A prosthetic thumb has two moving links; this is the inner one. Datum: the thumb knuckle's axis; the thumb points forward and closes downward.
- Knuckle: a tongue 9.2 mm wide, 3.5 in radius, on a 2.5 × 14 mm pin; bends 0 to 60°.
- End joint 23.5 ahead: cheeks 9.8 apart, 3.5 in radius, on a 2.5 mm pin; bends 0 to 46°.
- A torsion spring of 5.8 mm mean diameter sits round each pin, with one straight leg held in this part.
- Two strands of 0.8 mm cord bring up to 91 N together. They pass 5 below the first axis in the middle, and 1.65 below the second, 2 mm off centre. Bend radii: at least 5 mm at the first, 3 at the second.
- The tip presses with up to 13 N.
- The back carries a stud with a foot of 8 × 6.4 mm, and a joint trim.
- Sweat, rain, drops. 100 a year.

The cord has to cross from the middle to one side, rise by more than 3 mm on its way and run over a rounded lip at each end. Printing makes such a channel without extra work, so the link is sintered in PA12 and only its pin holes are reamed.

Two cheeks, 2.5 mm wide each, hold the knuckle's pin, which ends 0.4 mm short of their outer faces. The cord's 91 N on 2 × 2.1 × 2.5 = 10.5 mm² gives about 9 N/mm². The front end is a tongue 9.2 mm wide with a 2.6 mm running bore and a slot for the spring. The slot leaves two walls of 1.6 mm. As the cord runs 2 mm off centre, the nearer wall takes about 69 of the 91 N, on 1.6 × 2.5 = 4 mm²: 17 N/mm², the most that a pin puts on this link, and well under the 45 or so at which sintered PA12 yields.

The channel is 2 mm wide, with a floor that falls away in a 5 mm radius at the rear and 3 mm at the front. Above the axes the ends are square backstops. Below, they slope at 30° and 23°, half of each joint's range.

The back has a flat recess of 8.2 × 6.6 mm for the stud and one for the trim. There is no rubber on this link; a fine groove runs along both flanks.

The part in build123d (millimetres):

```python
"""Thumb segment.

Its hinges are THUMB_JOINT and THUMB_END_JOINT. The functions also serve the fingers and the thumb's tip:
KNUCKLE and its hood, couplers, grip pads and the cord's clamps with their bollards occur only there.
"""

import math
from bisect import bisect
from collections import namedtuple
from functools import cache
from itertools import accumulate
from build123d import *

PLAY = 0.3  # between printed faces that move
BOND = 0.08  # glue line
CLEAR = {1.6: 1.8, 2: 2.4, 3: 3.4}
Hinge = namedtuple("Hinge", "barrel fork cheek pin_d pin flex slot spring_y tendon lip wire coil turns preload lane gap", defaults=[0, 0])
KNUCKLE = Hinge(barrel=4.5, fork=6.6, cheek=9, pin_d=3, pin=18, flex=90, slot=(-3.3, 4.2), spring_y=1, tendon=4.8, lip=3, wire=0.7, coil=7.6, turns=7, preload=44)
MIDDLE_JOINT = Hinge(barrel=3.5, fork=5.3, cheek=8, pin_d=2.5, pin=16, flex=90, slot=(-3.3, 3.2), spring_y=0.5, tendon=4.15, lip=3, wire=0.5, coil=5.8, turns=8, preload=70)
SMALL_JOINT = MIDDLE_JOINT._replace(cheek=7.4, pin=14)
END_JOINT = SMALL_JOINT._replace(fork=4.9, flex=46, slot=(-3, 3), spring_y=-0.9, tendon=1.65, wire=0.6, turns=5, preload=34, lane=2, gap=7)
SMALL_END_JOINT = END_JOINT._replace(cheek=7)
THUMB_JOINT = SMALL_JOINT._replace(fork=4.9, flex=60, slot=(-2.7, 2.7), spring_y=0, tendon=5, lip=5)
THUMB_END_JOINT = SMALL_END_JOINT._replace(gap=14)
PIN_PLAY, LEAD_IN = 0.1, 0.3  # pin seats and bores are reamed
SPRING_LEG, LEG_PLAY, COIL_GAP = 8, 0.6, 0.05
TENDON_D = 0.8
CHANNEL_D = 2
LUG_AT = (2.8, 5.3)
CRANK_AT = (5.5, -2.7)
CRANK_PIN = (2, 10)
LUG_R = 2.1
LUG_Y = (-5, 1)
COUPLER_LANE = (KNUCKLE.slot[0], -1.9)
COUPLER_EYE = 4
Finger = namedtuple("Finger", "at fan roll base middle tip girth bend middle_joint end_joint")
FINGERS = {
    "index": Finger((96, -32, -7.3), -4.2, 0, 41, 24.5, 28.5, 1, 16.5, MIDDLE_JOINT, END_JOINT),
    "middle": Finger((101.5, -10.5, -5), 0, 5.5, 46, 24.5, 28.5, 1, 14, MIDDLE_JOINT, END_JOINT),
    "ring": Finger((99.5, 13, -5), 9, 4, 41, 24.5, 28.5, 1, 14, MIDDLE_JOINT, END_JOINT),
    "little": Finger((96, 35, -4), 12, 2, 33.5, 21.5, 24.5, 0.9, 14, SMALL_JOINT, SMALL_END_JOINT),
}
BASE_ROWS = [(-0.1, 10.1, 10.3, 8.4), (0.2, 10.2, 10.5, 8.5), (0.5, 9.8, 9.9, 8.2), (0.8, 9.2, 8.8, 7.6), (1.16, 8.6, 7.8, 7.2)]
PAD_SEAM, PAD_CAP = 1, 5  # the grip pads begin this far under the joint axes, and rise over this length to cap the tips
KEEL = [(6.3, 0), (4.9, -3.6), (1.8, -6.1)]  # half section of the rigid core inside a pad
LIP = (2, 2.5)  # where the tendon bears on a segment the core runs out to the skin: length there, half width
COUPLER_LIP = (8.5, 4.2)  # the same where the coupler swings out beside the tendon
NOTCH = (2.2, 1)
CLAMP_X, CLAMP_Z, THUMB_CLAMP_Z, CLAMP_POCKET, CLAMP_SCREW = (9, 14.5), -1.6, -2.2, 6.4, (2, 4)
ANCHOR = (5, 3.04)
ANCHOR_PLAY = 0.2
KEEL_END = 18.8  # of a tip's core
PLATE_SUNK = 0.65
PLATE_TAB = (3.2, 3.2, 1.5)
PLATE_REACH = {"base": 11.6, "middle": 11.6, "shield": 10.9, "chevron": 9.6}
STUD_X = 8.8
STUD_Z = (9.6, 13.2)
STUD_FOOT = (8, 6.4)
KNUCKLE_HEAD = (-8, 0, -7.6, 9)
ROOT_LEAN = 14
THUMB_BASE = 23.5
THUMB_TIP = 30
THUMB_BASE_ROWS = [(-0.2, 7.6, 7.8, 7), (0.15, 7.9, 8, 7.3), (0.55, 7.6, 7.3, 7.6), (0.85, 6.9, 6.5, 6.8), (1.25, 6.5, 6, 6.2)]
THUMB_SEAM = (-2.65, -2.15, 0.35)  # along both flanks of the first segment: heights, depth
THUMB_TIP_ROWS = [(-0.15, 6.6, 6.3, 5.8), (0.12, 6.8, 5.9, 7.2), (0.45, 7.4, 4.4, 10), (0.72, 6.8, 3, 9), (0.89, 5.2, 1.8, 6.7), (0.97, 3.2, 0.5, 4.2), (1, 1, -1, 2.4)]
THUMB_STUD = (7, 0, -2.2)  # centre along the segment, and drop against a finger's stud


def tan(degrees):
    return math.tan(math.radians(degrees))


def polar(radius, degrees):
    return radius * math.cos(math.radians(degrees)), radius * math.sin(math.radians(degrees))


def block(x0, x1, y0, y1, z0, z1):
    return Solid.make_box(abs(x1 - x0), abs(y1 - y0), abs(z1 - z0), Plane((min(x0, x1), min(y0, y1), min(z0, z1))))


def rod(a, b, d, d_end=None):
    """A cylinder, or a cone, from a to b."""
    run = Vector(b) - Vector(a)
    plane = Plane(a, z_dir=run)
    return Solid.make_cone(d / 2, d_end / 2, run.length, plane) if d_end else Solid.make_cylinder(d / 2, run.length, plane)


def barrel(radius, y0, y1):
    return rod((0, y0, 0), (0, y1, 0), 2 * radius)


def prism(axis, outline, a, b, corner=0.0):
    """An outline in the two other coordinates, drawn out along that axis from a to b."""
    k = "xyz".index(axis)
    face = Face(Wire.make_polygon([(*p[:k], a, *p[k:]) for p in outline]))
    if corner:
        face = face.fillet_2d(corner, face.vertices())
    return Solid.extrude(face, Vector([(b - a) * (i == k) for i in range(3)]))


def even(rows, count):
    """Rows at even steps, on curves that pass through the given ones and never overshoot them."""
    steps = [math.hypot(b[0] - a[0], max(abs(v - u) for u, v in zip(a[1:5], b[1:5]))) for a, b in zip(rows, rows[1:])]
    rates = [[(v - u) / h for u, v in zip(a, b)] for a, b, h in zip(rows, rows[1:], steps)]
    slopes = [rates[0], *([2 * p * q / (p + q) if p * q > 0 else 0 for p, q in zip(a, b)] for a, b in zip(rates, rates[1:])), rates[-1]]
    run, out = [0, *accumulate(steps)], []
    for i in range(count):
        s = i * run[-1] / (count - 1)
        k = min(bisect(run, s), len(steps)) - 1
        t, h = (s - run[k]) / steps[k], steps[k]
        out.append([(1 + 2 * t) * (1 - t) ** 2 * a + t * (1 - t) ** 2 * h * p + t * t * (3 - 2 * t) * b + t * t * (t - 1) * h * q
                    for a, b, p, q in zip(rows[k], rows[k + 1], slopes[k], slopes[k + 1])])
    return out


def section(x, y0, y1, z0, z1, above=2.2, below=2.2, mid=0.0):
    """The outline across X: two half superellipses that meet at height mid."""
    y, half, edges, spans = (y0 + y1) / 2, (y1 - y0) / 2, [], 8
    for high, power in ((z1 - mid, above), (z0 - mid, below)):
        turns = [k * math.pi / 200 for k in range(201)]
        fine = [Vector(x, y + half * math.copysign(abs(math.cos(t)) ** (2 / power), math.cos(t)), mid + high * round(math.sin(t), 9) ** (2 / power)) for t in turns]
        run = [0, *accumulate((b - a).length for a, b in zip(fine, fine[1:]))]
        spots = [(bisect(run, s := run[-1] * k / spans) - 1, s) for k in range(1, spans)]
        points = [fine[0], *(fine[i] + (fine[i + 1] - fine[i]) * ((s - run[i]) / (run[i + 1] - run[i])) for i, s in spots), fine[-1]]
        ends = [Vector(0, 0, sign * math.copysign(run[-1] / spans, high)) for sign in (1, -1)]
        edges.append(Edge.make_spline(points, ends, parameters=list(range(spans + 1)), scale=False))
    return Wire(edges)


def body(rows, grow=0.0, count=7):
    """A smooth solid along X through rows (x, y0, y1, z0, z1, ...), larger all round by grow."""
    return Solid.make_loft([section(x, y0 - grow, y1 + grow, z0 - grow, z1 + grow, *rest) for x, y0, y1, z0, z1, *rest in even(rows, count)])


Segment = namedtuple("Segment", "rows length girth root nose plates pad notches")
THUMB_BASE_SEGMENT = Segment(tuple(THUMB_BASE_ROWS), THUMB_BASE, 1, THUMB_JOINT, THUMB_END_JOINT, ("shield",), None, ((-1.6, 0.8), (-6.5, -3.2)))
THUMB_TIP_SEGMENT = Segment(tuple(THUMB_TIP_ROWS), THUMB_TIP, 1, THUMB_END_JOINT, None, ("chevron",), 0.8, ((-2.4, 0), (-9, -4.2)))


@cache
def segment_skin(s, grow=0.0):
    rows = [(t * s.length, -w * s.girth, w * s.girth, -down, up * s.girth, 2.4, 2.1, (up * s.girth - down) / 2 + 0.08 * w) for t, w, up, down in s.rows]
    if s.nose:
        return body(rows, grow, 6)
    return body(rows[:4], grow, 6) if grow else body(rows, count=14)


def plate_zone(s, kind, grow=0.0, notch=True):
    """The plan of a joint plate, drawn up from just over the barrel: a point along the segment, two wings, and a tab or its notch."""
    at_nose = kind in ("base", "shield")
    hinge = s.nose if at_nose else s.root
    size = 1 if hinge in (MIDDLE_JOINT, END_JOINT) else FINGERS["little"].girth
    reach, (tab, wide, narrow) = PLATE_REACH[kind] * size, PLATE_TAB
    waist = (4.4 if kind == "shield" else 3.3) * size
    half = [(reach + grow, 0.8 + grow), (reach - 1 + grow, 1.7 + grow), (0.6 * reach, waist + grow), (3.3 + grow, 5.3 * size + grow), (2 + grow, 6.8 * size + grow), (2 + grow, 12)]
    if not notch:
        half += [(-1, 12)]
    elif at_nose:
        half += [(0.15, 12), (0.15, wide), (-tab, narrow)]
    else:
        half += [(0.15, 12), (0.15, wide + PLAY), (tab + PLAY, narrow + PLAY)]
    outline = half + [(x, -y) for x, y in reversed(half)]
    gap = (hinge.cheek + 1) * tan(hinge.gap / 2)
    return prism("z", [(s.length - x - gap if at_nose else x + gap, y) for x, y in outline], hinge.barrel + 0.1 - grow, 20)


def pad_span(s):
    start = CRANK_AT[0] + CRANK_PIN[0] if has_crank(s) else s.root.barrel + 1.6
    return start, s.length - s.nose.barrel - 1.8 if s.nose else s.length + 2


def has_crank(s):
    return s.root in (MIDDLE_JOINT, SMALL_JOINT)


def keel(s):
    """The rigid core that a grip pad wraps; it carries the tendon."""
    start, end = pad_span(s)
    outline = [(y * s.pad, z) for y, z in KEEL] + [(-y * s.pad, z) for y, z in reversed(KEEL)]
    if not s.nose:
        taper = 1 if s == THUMB_TIP_SEGMENT else 0.75 * s.girth
        return Solid.make_loft([Wire.make_polygon([(x, y * size, z * size) for y, z in outline]) for x, size in ((start, 1), (KEEL_END, taper))], ruled=True)
    with BuildPart() as core:
        add(prism("x", outline, start, end))
        length, half = LIP
        add(block(start, s.rows[1][3] * tan(s.root.flex / 2) + length, -half, half, -10, -1))
        if s.root == KNUCKLE:
            length, half = COUPLER_LIP
            add(block(end, s.length - s.rows[3][3] * tan(s.nose.flex / 2) - length, -half, half, -10, -1))
    return core.part


def pad_seam(s, x0, x1):
    """The line at which a pad ends on the flanks."""
    cap = s.length - PAD_CAP
    return [(x0, -PAD_SEAM), (x1, -PAD_SEAM)] if s.nose else [(x0, -PAD_SEAM), (cap, -PAD_SEAM), (x1, x1 - cap - PAD_SEAM)]


def clamp_z(s):
    return THUMB_CLAMP_Z if s == THUMB_TIP_SEGMENT else CLAMP_Z


def clamp_outline(width):
    with BuildSketch() as outline:
        with Locations((sum(CLAMP_X) / 2, 0)):
            SlotCenterToCenter(CLAMP_X[1] - CLAMP_X[0], width)
    return outline.sketch


def pad_zone(s):
    start, end = pad_span(s)
    return prism("y", [*pad_seam(s, start, end), (end, -15), (start, -15)], -15, 15)


def spring_width(h):
    """From leg to leg."""
    return h.turns * (h.wire + COIL_GAP)


def leg_hole(h, side):
    """A slanted hole holds the spring's leg at its mouth and at its tip; side is 1 in the outer segment, -1 in the inner."""
    mouth = math.sqrt((h.barrel + 0.2) ** 2 - ((h.coil - h.wire) / 2) ** 2)
    ends = [(side * x, h.spring_y + side * spring_width(h) / 2, h.coil / 2 + LEG_PLAY * (0.5 - (x - mouth) / (SPRING_LEG - mouth))) for x in (-0.5, SPRING_LEG + 1)]
    return rod(*ends, h.wire + LEG_PLAY)


def fold(h, side):
    """All that lies beyond a segment's end: a backstop above the axis, a slope below it that lets the joint close."""
    return prism("y", [(0, 0), (0, 25), (-side * 30, 25), (-side * 30, -25), (side * 25 * tan(h.flex / 2), -25)], -25, 25)


def cheeks(h):
    return [barrel(h.barrel, side * h.fork, side * h.cheek) for side in (1, -1)]


def fork_cuts(h):
    """Room for the tongue, the pin's seat with its lead-in, and the hole for the spring's leg. The seat goes through, so that the pin can be pressed out."""
    mouth = [(0, pin_side(h) * (h.cheek + step), 0) for step in (-2 * LEAD_IN, LEAD_IN)]
    return [barrel(h.barrel + PLAY, -h.fork, h.fork), barrel(h.pin_d / 2, -15, 15), rod(*mouth, h.pin_d - 2 * LEAD_IN, h.pin_d + 4 * LEAD_IN), leg_hole(h, 1)]


def pin_side(h):
    return -1 if h in (THUMB_JOINT, THUMB_END_JOINT) else 1


def tongue(h):
    return barrel(h.barrel, PLAY - h.fork, h.fork - PLAY)


def tongue_cuts(h):
    """Room for the cheeks and for the spring, and the bore that runs on the pin."""
    mouth = [(0, pin_side(h) * (h.fork - PLAY + step), 0) for step in (-2 * LEAD_IN, LEAD_IN)]
    return [*(barrel(h.barrel + 0.5, side * (h.fork - PLAY), side * 15) for side in (1, -1)), barrel(h.barrel + 0.2, *h.slot),
            barrel((h.pin_d + PIN_PLAY) / 2, -15, 15), rod(*mouth, h.pin_d - 2 * LEAD_IN, h.pin_d + 4 * LEAD_IN), leg_hole(h, -1)]


def side_notches(s):
    length, depth = NOTCH
    x, (_, half, up, down) = s.length * 0.49, s.rows[2]
    cuts = []
    for z0, z1 in s.notches:
        z = (z0 + z1) / 2
        flank = half * s.girth * (1 - (abs(z) / ((up * s.girth if z > 0 else down) + 1)) ** 2.4) ** (1 / 2.4)
        cuts += [block(x - length / 2, x + length / 2, side * (flank - depth), side * 15, z0, z1) for side in (1, -1)]
    return cuts


def lip_centre(h):
    """Centre of the arc over which the tendon enters a segment, as x and z."""
    depth = h.tendon + TENDON_D / 2 + h.lip
    return max(depth * tan(h.flex / 2), h.barrel + 1.5), -depth


def channel_ends(s):
    """The taut tendon over a segment's two lips; in a tip it runs on to the first bollard."""
    start = Vector(lip_centre(s.root)[0], s.root.lane, -s.root.tendon)
    if s.nose:
        return start, Vector(s.length - lip_centre(s.nose)[0], s.nose.lane, -s.nose.tendon)
    return start, Vector(CLAMP_X[0], s.root.lane, clamp_z(s) - TENDON_D)


def channel(s):
    """The tendon's way through a segment: its floor falls away in an arc at each mouth."""
    start, end = channel_ends(s)
    radii = s.root.lip, (s.nose or s.root).lip
    centres = [Vector(spot.X, spot.Z - TENDON_D / 2 - r) for spot, r in zip((start, end), radii)]
    run = centres[1] - centres[0]
    top = 90 + math.degrees(math.atan2(run.Y, run.X) + math.asin((radii[1] - radii[0]) / run.length))
    first, second = ([centre + polar(r, angle) for angle in angles] for centre, r, angles in zip(centres, radii, ((170, 140, top), (top, 50, 10))))
    floor = [first[-1], second[0]]
    last = s.length + 1 if s.nose else floor[1].X + 1
    with BuildSketch(Plane.XZ) as outline:
        with BuildLine():
            ThreePointArc(*first)
            Line(*floor)
            if s.nose:
                ThreePointArc(*second)
            leave = second[-1] if s.nose else floor[1]
            Polyline(leave, (last, leave.Y), (last, floor[1].Y + CHANNEL_D), *(spot + (0, CHANNEL_D) for spot in floor[::-1]), (-1, floor[0].Y + CHANNEL_D), (-1, first[0].Y), first[0])
        make_face()
    plan = [(-1, start.Y), (start.X, start.Y), (end.X, end.Y), (s.length + 1, end.Y)]
    lane = prism("z", [(x, y + CHANNEL_D / 2) for x, y in plan] + [(x, y - CHANNEL_D / 2) for x, y in reversed(plan)], -15, 15)
    return Solid.extrude(Pos(Y=-5) * outline.sketch.face(), (0, 10, 0)) & lane


def lug(grow=0.0):
    """Carries the coupler's pin, ahead of the knuckle's backstop."""
    (x, z), r, ys = LUG_AT, LUG_R + grow, (LUG_Y[0] - grow, LUG_Y[1] + grow)
    return Pos(x, 0, z) * barrel(r, *ys) + block(-1, x, *ys, z - r, z + r)


def coupler_way(s):
    """What the coupler sweeps in a base segment, or its pocket and its pin's seat in a middle segment."""
    eye = COUPLER_EYE / 2 + PLAY
    if has_crank(s):
        x, z = CRANK_AT
        return [Pos(x, 0, z) * barrel(eye, *COUPLER_LANE), prism("y", [(-1, z + eye), (x, z + eye), (x + eye, z), (x + eye + 0.4, -9), (-1, -9)], *COUPLER_LANE),
                Pos(x, 0, z) * barrel(CRANK_PIN[0] / 2, -15, 15)]
    top, end, ys = math.hypot(*LUG_AT) + eye, s.length, (LUG_Y[0] - PLAY, LUG_Y[1] + PLAY)
    return [lug(PLAY), barrel(top, *ys) & block(-1, LUG_AT[0] + 1, *ys, LUG_AT[1], top),
            prism("y", [(-1, top), (5, top), (9, top - 0.9), (end - 4, 0.8), (end, 0.8), (end, -9), (end - 7, -9), (4, -1.5), (-1, -1.5)], *COUPLER_LANE)]


def stud_place(s):
    return Pos(THUMB_STUD) if s == THUMB_BASE_SEGMENT else Pos(STUD_X * s.girth, 0, (s.girth - 1) * BASE_ROWS[1][2])


def stud_seat(s):
    x, y = (size / 2 + 0.1 for size in STUD_FOOT)
    return stud_place(s) * block(-x, x, -y, y, STUD_Z[0], 20)


s = THUMB_BASE_SEGMENT

with BuildPart() as piece:
    add(segment_skin(s))
    for kind in s.plates:  # seats of the joint plates
        add(plate_zone(s, kind, 0.2, notch=False) - segment_skin(s, -PLATE_SUNK - BOND), mode=Mode.SUBTRACT)
    if s.root.gap or has_crank(s):  # room for the tab of the plate behind
        tab, wide, narrow = PLATE_TAB
        half = [(-1, wide + 1.2), (tab + 1, narrow + PLAY)]
        add(prism("z", half + [(x, -y) for x, y in reversed(half)], 0, 20) - segment_skin(s, -PLATE_SUNK - 0.5), mode=Mode.SUBTRACT)
    add(fold(s.root, 1), mode=Mode.SUBTRACT)
    if s.root == KNUCKLE:  # the root leans away from the knuckle's hood, all but the backstop
        add(prism("y", [(0, 0), (0, 15), (15 * tan(ROOT_LEAN), 15)], -15, 15) - block(-1, 5, -KNUCKLE.fork, KNUCKLE.fork, 0, KNUCKLE_HEAD[3]), mode=Mode.SUBTRACT)
    else:  # the barrel shows as a flat disc
        add([barrel(s.root.barrel + 0.3, side * s.root.cheek, side * 15) for side in (1, -1)], mode=Mode.SUBTRACT)
    add(cheeks(s.root))
    add(fork_cuts(s.root), mode=Mode.SUBTRACT)
    if s.nose:
        with Locations((s.length, 0, 0)):
            add(fold(s.nose, -1), mode=Mode.SUBTRACT)
            add(tongue(s.nose))
            add(tongue_cuts(s.nose), mode=Mode.SUBTRACT)
    else:  # pockets of the tendon's clamps and of their anchor plate, with room under the screws
        extrude(Pos(Z=clamp_z(s)) * clamp_outline(CLAMP_POCKET), -10, mode=Mode.SUBTRACT)
        extrude(Pos(Z=clamp_z(s)) * clamp_outline(ANCHOR[0] + 2 * ANCHOR_PLAY), ANCHOR[1], mode=Mode.SUBTRACT)
        add([rod((x, 0, clamp_z(s)), (x, 0, clamp_z(s) + ANCHOR[1] + 1), CLEAR[CLAMP_SCREW[0]]) for x in CLAMP_X], mode=Mode.SUBTRACT)
    if s.root == KNUCKLE or s == THUMB_BASE_SEGMENT:
        add(stud_seat(s), mode=Mode.SUBTRACT)
    if s.pad:
        add(pad_zone(s) - keel(s), mode=Mode.SUBTRACT)
    else:
        add(block(*pad_span(s), -15, 15, *THUMB_SEAM[:2]) - segment_skin(s, -THUMB_SEAM[2]), mode=Mode.SUBTRACT)
    if s.root == KNUCKLE or has_crank(s):
        add(coupler_way(s), mode=Mode.SUBTRACT)
    add([channel(s), *side_notches(s)], mode=Mode.SUBTRACT)

result = piece.part
```
